- Removable rear cover of the electronics box on a tapping arm; taken off for wiring and service.
- Opening: floor and roof are 280 mm apart inside, and the box is 192 mm wide. Side panels turn in by 15 mm at the rear, leaving 162 mm between them.
- Seal: two foam strips, 10 mm wide and 274 long, lie on those turned-in edges, 87 mm either side of the middle.
- Fixing: M4 screws through floor and roof, 55 mm either side of the middle and 11.5 mm in from the rear face.
- Air: a 60 mm fan (57 mm bore, 31 mm hub) blows in from below. The air must leave here through a filter mat 150 wide, 64 high and 6 thick, centred 165 mm above the box's underside.
- The cover needs its own earth connection.
- Chips and oil outside. 300 a year.

The screws come from above and below, so the lid needs flanges there. They are 20 mm deep and 161 mm wide, and slip between the side panels with 0.5 mm to spare on each side. Clinch nuts in them take the M4 screws, since 1.2 mm sheet is too thin for a useful thread.

The face keeps the full 192 mm width and overlaps the side panels, where the foam seals it. Its free side edges also give fingers a grip. The lid is 279.4 mm high, 0.6 less than the opening, for bending error and paint.

Beside the flanges the face runs to the full 279.4 mm too, which leaves 0.3 mm above and below it. If it ended where the bends begin, it would be only 274.6 mm high there, and chips and oil would get in at the four corners through gaps of 2.7 mm, beyond the ends of the foam. A 0.5 mm slit beside each end of the flanges lets them bend freely. These slits lie inside the foam, so a drop of sealant closes each one after painting.

The corners also need two changes from the box's designer, and let chips and oil in until both are made. Foam strips of 274 mm end 3 mm short of the floor and roof; 279 mm is asked for, which leaves 0.5 mm. The side panels' rear corners are open, 2.4 mm square, beside the foam's ends; sealant is asked for in them.

Seventeen upright slots, 48 × 4 mm, lie in front of the mat. They open about 3,200 mm², against the fan's 1,800, so the slots do not throttle it.

Laser cutting makes slots and holes in one pass, and two bends finish the DC01 sheet. A hole in the lower flange takes the earth stud.

The model, in build123d:

```python
"""Box lid. x is up, z into the box; the origin is the middle of the outer face, 142 mm above the box's underside. Its face overlaps the sides' flanges, and its free edges give the fingers a grip."""

from build123d import *

BOX_W = 192
BOX_H = 284
SHELL_T, PANEL_T, SIDE_FLANGE, LID_FLANGE, LID_GAP = 2, 1.2, 15, 20, 0.5  # bends have an inner radius of one thickness
PANEL_H = BOX_H - 2 * SHELL_T
LID_FLANGE_W = BOX_W - 2 * (SIDE_FLANGE + LID_GAP)
LID_H = PANEL_H - 0.6  # room for bending and paint
VENT_Z, VENT_L, VENT_W, VENT_PITCH, VENTS = 165, 48, 4, 8, 17
LID_SCREW_IN = 11.5
LID_SCREW_YS = (-55, 55)
CLINCH_HOLE = 5.4
LID_EARTH_Y = -30
STUD_D = 4
UP = (Align.CENTER, Align.CENTER, Align.MIN)
TO_X = Rot(0, 90, 0)


def channel(width, height, t):
    """The section of a sheet bent to a U that stands on its outer face."""
    with BuildSketch() as section:
        with BuildLine():
            FilletPolyline((-width / 2, height), (-width / 2, 0), (width / 2, 0), (width / 2, height), radius=2 * t)
            FilletPolyline((t - width / 2, height), (t - width / 2, t), (width / 2 - t, t), (width / 2 - t, height), radius=t)
            for side in (-1, 1):
                Line((side * width / 2, height), (side * (width / 2 - t), height))
        make_face()
    return section.sketch


LID_STUD = Pos(-LID_H / 2, -LID_EARTH_Y, LID_SCREW_IN) * TO_X  # in the bottom flange

with BuildPart() as lid:
    with BuildSketch(Plane.XZ):
        add(channel(LID_H, LID_FLANGE, PANEL_T))
    extrude(amount=LID_FLANGE_W / 2, both=True)
    Box(LID_H - 4 * PANEL_T, BOX_W, PANEL_T, align=UP)
    with Locations(*[(0, k * (BOX_W - SIDE_FLANGE) / 2) for k in (-1, 1)]):
        Box(LID_H, SIDE_FLANGE, PANEL_T, align=UP)  # closes the corners; the slits left beside the flanges free their bends, and get sealant after painting
    with BuildSketch():
        with Locations((VENT_Z - BOX_H / 2, 0)), GridLocations(0, VENT_PITCH, 1, VENTS):
            SlotOverall(VENT_L, VENT_W)
    extrude(amount=PANEL_T, mode=Mode.SUBTRACT)
    with Locations(*[Pos(0, y, LID_SCREW_IN) * TO_X for y in LID_SCREW_YS]):
        Cylinder(CLINCH_HOLE / 2, LID_H, mode=Mode.SUBTRACT)
    with Locations(LID_STUD):
        Cylinder(STUD_D / 2, PANEL_T, align=UP, mode=Mode.SUBTRACT)

result = lid.part
```
